Three service windows and a screwdriver hole in a robot arm's roof need one removable lid, 500 a year, against dust and coolant mist. In millimetres, x forward from the elbow axis and y left from the mid-plane, the windows span x 98 to 122, y -126 to -52; x 84 to 122, y -17 to 17; and x 98 to 122, y 52 to 96; the 6 mm hole is at (67, 0), and M4 threads are at (110, -135) and (110, 106). Four 20 mm posts at x 60 and 156, y ±22, carry a box 22 mm above the roof that covers y ±100 and stays on when the lid is removed. A sponge gasket, 1.4 mm thick when squeezed, pushes back with about 25 kPa.

Because the box stays on, only the two outer threads can be reached, and the lid must press its gasket over a span of 241 mm. On some 6,400 mm² the sponge pushes with about 160 N. A 36 mm strip of 6.35 mm steel bows by about 0.18 mm under that. Sheet of 1.9 mm would be 37 times as flexible and would lift off the sponge.

I laser-cut it from S355 plate, drill two 4.5 mm holes and powder-coat it. The strip overlaps the windows by 6 mm at front and back. One tab covers the deeper middle window. A narrower one, 18 mm wide, passes between the rear posts to cover the driver's hole.

The lid measures 69 mm from front to back, and the post rows leave 76 mm. So it slides forward until the tab is clear, then out sideways under the box.

CAD program (OpenSCAD, mm):

```openscad
// Belt lid.

$fn = 96;
eps = 0.01;

PLATE = 6.35;
CLEARANCE = 4.5;  // M4
BELT_WINDOW = [84, 122, -17, 17];  // the middle one: x from, to, y from, to
BELT_LID_SCREWS = [[110, -135], [110, 106]];
COUPLING_X = [60, 87];
COUPLING_SCREW_X = COUPLING_X[0] + 7;
CORNER = 5;

// Rounds the outer and inner corners alike.
module rounded(r) {
    offset(r = -r) offset(r = 2 * r) offset(delta = -r) children();
}

// Its tabs cover the middle window and the way for the driver; the lid slides forward, then out sideways between the posts.
module belt_lid_plan() {
    x = BELT_LID_SCREWS[0][0];
    right = BELT_LID_SCREWS[0][1];
    left = BELT_LID_SCREWS[1][1];
    window = BELT_WINDOW[0];
    half = BELT_WINDOW[3];

    rounded(CORNER) union() {
        translate([x - 18, right - 8])
            square([36, left - right + 15]);
        for (tab = [[window - 7, half + 6], [COUPLING_SCREW_X - 8, 9]])
            translate([tab[0], -tab[1]])
                square([x - tab[0], 2 * tab[1]]);
    }
}

module belt_lid() {
    difference() {
        linear_extrude(PLATE) belt_lid_plan();
        for (spot = BELT_LID_SCREWS)
            translate([spot[0], spot[1], -eps])
                cylinder(d = CLEARANCE, h = PLATE + 2 * eps);
    }
}

belt_lid();
```
